The plate is the fixed face of a small holding brake: a friction disc is squeezed against it with 120 N and can load it with 0.97 N m. The motor line takes 10,000 a year.

Measured from the shaft axis, and forward from the face that the disc touches:
- The disc bears between diameters of 33 and 38.8 mm.
- M2.5 screws with heads 4.7 mm wide and 1.4 mm high hold the plate from the front on three spacers, at 21.8 mm radius and 30, 150 and 270 degrees. The spacers are 4.2 mm in diameter.
- A square hub, 26.2 mm across its rounded corners, turns inside the plate.
- Two 0.9 mm wires, 1.2 mm apart, pass at 21.6 mm radius, at 90 degrees.
- The housing's bore is 51.8 mm.
- A circuit board lies 4.8 mm forward, and the heads must stay at least 1 mm from it.

The disc needs a flat steel face and the board leaves little depth. A DC01 blank, stamped and ground on both sides to 1.9 mm, gives both: with the 1.4 mm screw heads it takes 3.3 mm and leaves 1.5 mm to the board.

The diameter is 50.3 mm. That keeps 2 mm of steel outside the 2.7 mm screw holes, and 0.75 mm of air to the housing all round. The holes' inner edges lie 20.45 mm from the axis, 1 mm outside the disc, so the friction track is unbroken. The 30 mm bore clears the turning hub by 1.9 mm and stays inside the track.

A slot 4 mm wide lets the wires in from the rim, so they are laid in from the side and not threaded through. Its outer corners are rounded by 1.2 mm to spare their insulation.

The model, in build123d:

```python
"""Brake plate."""

import math
from build123d import *

M25_CLEAR = 2.7
SPACER_R = 21.8
BRAKE_ANGLES = (30, 150, 270)
BRAKE_LEAD_AT, BRAKE_LEAD_ANGLE, BRAKE_LEAD_SLOT = (21.6, 0.6), 90, 4
PLATE_D = 50.3
PLATE_T = 1.9
PLATE_BORE = 30


def polar(r, angle):
    return r * math.cos(math.radians(angle)), r * math.sin(math.radians(angle))


def circle_of(r, angles, z=0, flip=False):
    return [Location((*polar(r, a), z), (180 * flip, 0, 0)) for a in angles]


def rim_notches(r, angles, width):
    """Notches from a circle out through the rim."""
    with BuildSketch() as notches:
        with Locations(*[Rot(0, 0, a) * Pos(1.5 * r, 0) for a in angles]):
            SlotCenterToCenter(r, width)
    return notches.sketch


with BuildPart() as plate:
    with BuildSketch() as blank:
        Circle(PLATE_D / 2)
        add(rim_notches(BRAKE_LEAD_AT[0], [BRAKE_LEAD_ANGLE], BRAKE_LEAD_SLOT), mode=Mode.SUBTRACT)
        fillet([v for v in blank.vertices() if math.hypot(v.X, v.Y) > PLATE_D / 2 - 0.01 and abs(v.Y) > 0.01], 1.2)
        Circle(PLATE_BORE / 2, mode=Mode.SUBTRACT)
        with Locations(*circle_of(SPACER_R, BRAKE_ANGLES)):
            Circle(M25_CLEAR / 2, mode=Mode.SUBTRACT)
    extrude(amount=PLATE_T)

result = plate.part
```
